A robot backs onto its charger, and this part carries what meets it: two copper contacts at 29 V and 12 A, and the main breaker. We build 100 a year.

Datum: the steel floor pan's top and the part's upright middle plane, seen from behind. The contacts are 90 × 18 mm with round ends, 4.76 mm thick, centred 22 mm right of the middle, 28 and 56 mm high. Each has two M4 screws 60 mm apart, in metal sleeves of 6 mm diameter that clamp through 8 mm. The breaker's 24 × 30 mm rocker is 48 mm left, 42 mm high, with M3 screws 21 mm above and below.

The pan has four 4.5 mm holes, 45 mm either side of the middle, 41 and 71 mm forward of the rear face, and ends 36 mm forward of that face. A battery slides past 79 mm to the right. The cover's opening is 154 mm wide and ends 78 mm above the pan. The cover is part of the bumper: it lies at least 17 mm behind the rear face, and a knock moves it up to 15 mm forward, the last 3 mm against buffers, or 8.5 mm sideways. The robot can push with 160 N.

Bare contacts at 29 V need an insulating carrier, and this one has recesses, sleeve holes and a breaker opening in one piece. Sintered PA12 gives all that without a mould at 100 a year.

An upright plate, 150 × 76 × 10 mm, faces the charger and clears both the battery and the cover. A foot 110 mm wide and 10 mm thick runs forward to 80 mm from the face, with a bevel in the corner where the plate would crack first. Four 5 mm holes in its underside take M4 inserts over the pan's holes.

Each contact lies in a recess 2 mm deep, which leaves the 8 mm that the sleeves need. The screws therefore clamp metal, not nylon that creeps.

A 160 N push on the upper contact bends the plate most near the lower one, where the openings weaken it, with about 4 MPa. The foot bends harder, at its rear screw holes: 160 N × 51 mm on the 100 × 10 mm left there gives about 5 MPa, a tenth of what sintered PA12 bears.

CAD program (build123d, mm):

```python
"""Dock block."""

from build123d import *

DOCK_W = 150
DOCK_H = 76
DOCK_T = 10
DOCK_FOOT = 80
DOCK_FOOT_W = 110
CONTACT_X, CONTACT_ZS, CONTACT_L, CONTACT_W, CONTACT_T, CONTACT_SUNK, CONTACT_HOLES = -22, (28, 56), 90, 18, 4.76, 2, 60
SLEEVE_D = 6
ROCKER_W, ROCKER_H, BREAKER_HOLES = 24, 30, [(0, -21), (0, 21)]
CLEAR = {3: 3.4, 4: 4.5, 5: 5.5, 6: 6.6, 8: 9}
UP = (0, 0, 1)
DOWN = (0, 0, -1)
OUT = (1, 0, 0)
REAR = (0, 1, 0)
HANGING = (Align.CENTER, Align.CENTER, Align.MAX)


def on(point, z=UP, x=None):
    """A place at a point, with its Z along z."""
    z = Vector(z).normalized()
    return Location(Plane(Vector(point), x_dir=x or (OUT if abs(z.Z) > 0.9999 else Vector(UP).cross(z)), z_dir=z))


def each(parents, children):
    return [parent * child for parent in parents for child in children]


def spots(points, z=0, way=UP):
    return [on((x, y, z), way) for x, y in points]


DOCK_HOLES = [(x, y - DOCK_FOOT) for x in (-45, 45) for y in (9, 39)]
CONTACTS = [on((CONTACT_X, -CONTACT_SUNK, z), REAR, OUT) for z in CONTACT_ZS]
CONTACT_SCREWS = spots([(-CONTACT_HOLES / 2, 0), (CONTACT_HOLES / 2, 0)], CONTACT_T)
MAIN_SWITCH = on((48, 0, sum(CONTACT_ZS) / 2), REAR)


def opening(u0, u1, v0, v1, r):
    return [(u0, v0, r), (u1, v0, r), (u1, v1, r), (u0, v1, r)]


def pierce(places, d, deep):
    """Plain holes, from the places inward."""
    with Locations(*places):
        Cylinder(d / 2, deep, align=HANGING, mode=Mode.SUBTRACT)


def outline(corners):
    """A sketch through corners (u, v) or (u, v, radius)."""
    points = [c[:2] for c in corners]
    clockwise = sum(a[0] * b[1] - b[0] * a[1] for a, b in zip(points, points[1:] + points[:1])) < 0
    with BuildSketch() as sketch:
        Polygon(*(points[::-1] if clockwise else points), align=None)
        for u, v, r in (c for c in corners if len(c) > 2 and c[2]):
            fillet(sketch.vertices().sort_by_distance((u, v, 0))[0], r)
    return sketch.sketch


with BuildPart() as part:
    extrude(Plane.XZ * outline(opening(-DOCK_W / 2, DOCK_W / 2, 0, DOCK_H, 4)), DOCK_T)
    extrude(Plane.YZ * outline([(-DOCK_T, 0), (-DOCK_T, DOCK_T + 6), (-DOCK_T - 6, DOCK_T), (-DOCK_FOOT, DOCK_T), (-DOCK_FOOT, 0)]), DOCK_FOOT_W / 2, both=True)
    with BuildSketch(*[Plane(at) for at in CONTACTS]):
        SlotOverall(CONTACT_L + 0.6, CONTACT_W + 0.6)
    extrude(amount=CONTACT_SUNK, mode=Mode.SUBTRACT)
    pierce(each(CONTACTS, CONTACT_SCREWS), SLEEVE_D + 0.4, DOCK_T + CONTACT_T)
    with Locations(MAIN_SWITCH):
        Box(ROCKER_W + 1, ROCKER_H + 1, DOCK_T, align=HANGING, mode=Mode.SUBTRACT)
    pierce(each([MAIN_SWITCH], spots(BREAKER_HOLES)), CLEAR[3], DOCK_T)
    pierce(spots(DOCK_HOLES, 0, DOWN), 5, DOCK_T)

result = part.part
```
